Folded into the spine of a tube cutter, this piece carries a swivelling deburring blade; the thumb swings it out by 135°, and it must lock at both ends. From its pivot, a 4 mm pin, with x along the stowed blade and y out of the spine: the blade's 3.2 mm shank lies at y = -2.5 mm, straight from x = 7 to 49 mm, with a 6 mm clip at x = 13 mm, and takes 20 N at x = 58 mm; the slot is 7.4 mm high, widens to a round 25.2 mm across at the pivot, and has its back wall at y = -7.5 mm. A sprung pin, 8 mm thick, comes down to 1 mm above mid-height, 14.2 mm from the pivot at -50°, and runs on down through the slot as a 4 mm stem; once open, the frame's stop lies 5.7 mm to the holder's outer side, and 10,000 are needed a year. The back wall and the stop are given at mid-height; above and below it they lean 4° toward the holder.

The blade must turn freely in it without oil, so the holder is moulded in acetal, 7 mm thick for the 7.4 mm slot.

A sleeve reaches to x = 38 mm, as the blade is loaded 20 mm beyond that. Its 3.45 mm bore guides the shank over 31 mm, so 0.25 mm of play lets it tilt only 0.5°. A window across the sleeve gives access to the clip for changing the blade.

The hub is 24 mm across, and grooves on its outer side give the thumb a hold. Two round notches, 135° apart, take the lock pin. They start 1 mm above mid-height, so a floor remains under the pin.

A tail, 17 mm long, meets the slot's back wall when stowed and the frame's stop when open, so the lock pin doesn't end the swing. Hub and tail are cored from both faces to keep the walls even.

The part in CadQuery (millimetres):

```python
"""Deburrer holder."""

import math
import cadquery as cq

PIVOT_HOLE = 4.1
SWING = 135
HUB_R, HOLDER_T, TAIL_L, TAIL_OUT = 12, 7, 17, 5.5
TAIL_IN, SLEEVE_END, BLADE_X, BLADE_Y = -7.3, 38, 7, -2.5  # the blade swivels in a sleeve deep in the slot
BLADE_D = 3.2
BLADE_PLAY = 0.25  # running fit of the hardened shank in the moulded sleeve
BLADE_GROOVE_X = 6
WINDOW_W = 6.6
LOCK = -50
LOCK_R = 14.2
LOCK_D = 8
LOCK_Z0 = 1
LOCK_PLAY = 0.1


def tan(degrees):
    return math.tan(math.radians(degrees))


def rectangle(u0, u1, v0, v1):
    return [(u0, v0), (u1, v0), (u1, v1), (u0, v1)]


def prism(points, height, taper=0, z=0, corner=0):
    """An outline drawn from height z with draft; a negative taper widens it. corner rounds the outline."""
    outline = cq.Sketch().polygon(points + points[:1])
    if corner:
        outline = outline.vertices().fillet(corner)
    return cq.Workplane("XY", origin=(0, 0, z)).placeSketch(outline).extrude(height, taper=taper)


def turned(points):
    """A profile of (radius, z) turned about Z."""
    return cq.Workplane("XZ").polyline(points).close().revolve(360, (0, 0, 0), (0, 1, 0))


def cone(d, z0, z1, taper):
    """A drafted boss or pin, d across at z0."""
    return turned([(0, z0), (d / 2, z0), (d / 2 - abs(z1 - z0) * tan(taper), z1), (0, z1)])


def holder_bore():
    return (
        cq.Workplane("YZ", origin=(BLADE_X - 0.1, BLADE_Y, 0))
        .circle((BLADE_D + BLADE_PLAY) / 2)
        .extrude(SLEEVE_END + 1 - (BLADE_X - 0.1))
    )


top, clip = HOLDER_T / 2, BLADE_X + BLADE_GROOVE_X

# thumb ribs
rib = cone(2, 0, top, -1).val()
ribs = (
    cq.Workplane("XY")
    .polarArray(HUB_R + 0.2, 38, 112 / 8, 8, fill=False)
    .eachpoint(lambda loc: rib.moved(loc))
)

# the lock's notches
notch = cone(LOCK_D + 2 * LOCK_PLAY, LOCK_Z0, top, -1).val()
notches = (
    cq.Workplane("XY")
    .polarArray(LOCK_R, LOCK, -SWING, 2, fill=False)
    .eachpoint(lambda loc: notch.moved(loc))
)

half = (
    cone(2 * HUB_R, 0, top, 1)
    .union(prism(rectangle(0, TAIL_L, TAIL_IN, TAIL_OUT), top, 1, corner=1.5))
    .cut(ribs)
    .cut(turned([(4.2, 1.3), (HUB_R - 3.4, 1.3), (HUB_R - 2.8, top), (4, top)]))
    .cut(prism(rectangle(6, 11, 0, TAIL_OUT - 2), top, -4, z=1.3, corner=1))
    .union(prism(rectangle(2.5, SLEEVE_END, BLADE_Y - top, BLADE_Y + top), top, 1, corner=1))
    .cut(prism(rectangle(clip - 0.5, clip + 1.5, BLADE_Y - WINDOW_W / 2, BLADE_Y + WINDOW_W / 2), top, -1))  # clip window
)

result = (
    half.union(half.mirror("XY"))
    .cut(notches)
    .cut(cq.Workplane("XY").circle(PIVOT_HOLE / 2 + 0.05).extrude(HOLDER_T, both=True))
    .cut(holder_bore())
)
```
